- One plate on each side joins a printer's bridge leg to its base from outside. The machine weighs 14 kg and is carried by the bridge.
- Datum: the line where leg and base top meet, at the leg's mid depth; Y along the base, Z up, mm.
- Leg: 36 deep, outer face flush with the base's side; M4 threads at Y 0, Z 10 and 38.
- Base side: 50 high, with a 3 mm rounded top edge; M4 threads at Y ±24, Z −9.
- Loads on each plate: 70 N upward when carried, doubled for a jerk; 25 N fore and aft at Z 160 when someone leans on the beam.
- In view, and wiped wet daily.
- 800 a year.

All four threads lie in one plane, so a flat plate is enough: 2 mm DC01, laser cut, tumbled because hands touch it, and powder coated. No bend is needed.

The thread pattern suggests a T. The bar, 76 × 15, spreads the load along the base; the stem, 22 × 52, runs up the leg and stays well inside its 36 mm.

The bar's shoulders lie at Z −3, where the base's rounded edge ends, so that a cloth reaches everything above them. A bar that ended level with the base's top would leave a gutter 3 mm wide and 3 mm deep behind it on both sides of the leg, which would hold water and dirt. The lower shoulders still leave 2.5 mm above the 7 mm screw heads. Under the leg the same gutter runs on behind the stem, where no cloth reaches, so those 36 mm are filled flush with silicone sealant before the plate is screwed on.

Leaning is the harder case. 25 N, 163 mm above the stem's root, gives 4075 N mm there, and 2 × 22² / 6 = 161 mm³ makes that 25 MPa. Lifting puts 140 N on the stem's net section beside a hole, (22 − 4.5) × 2 = 35 mm², or 4 MPa.

The holes are 4.5, which gives the bridge a little room to be squared up before the screws are tightened.

The model, in CadQuery:

```python
"""Tee plate."""

import cadquery as cq

THICK = 2
CLEAR = {2: 2.4, 3: 3.4, 4: 4.5, 5: 5.5}  # clearance holes
TEE_BAR, TEE_STEM = (76, 15), (22, 52)
TEE_SHOULDER = -3  # where the base's rounded top edge ends: no gutter behind the bar
TEE_LEG_HOLES, TEE_BASE_HOLES = [(0, 10), (0, 38)], [(-24, -9), (24, -9)]


def mirrored(half):
    """The corners of an outline that is symmetric in x."""
    return half + [(-x, y) for x, y in half[::-1]]


def make_tee_plate():
    """Lies flat: x is the brief's Y, and y its Z. Origin: the brief's datum, on the face that lies against leg and base."""
    (bar_w, bar_h), (stem_w, stem_h) = TEE_BAR, TEE_STEM
    corners = mirrored([
        (bar_w / 2, TEE_SHOULDER - bar_h),
        (bar_w / 2, TEE_SHOULDER),
        (stem_w / 2, TEE_SHOULDER),
        (stem_w / 2, TEE_SHOULDER + stem_h),
    ])
    tee = cq.Workplane("XY").polyline(corners).close().extrude(THICK).edges("|Z").fillet(2)
    holes = (
        cq.Workplane("XY")
        .pushPoints(TEE_LEG_HOLES + TEE_BASE_HOLES)
        .circle(CLEAR[4] / 2)
        .extrude(THICK)
    )
    return tee.cut(holes)


result = make_tee_plate()
```
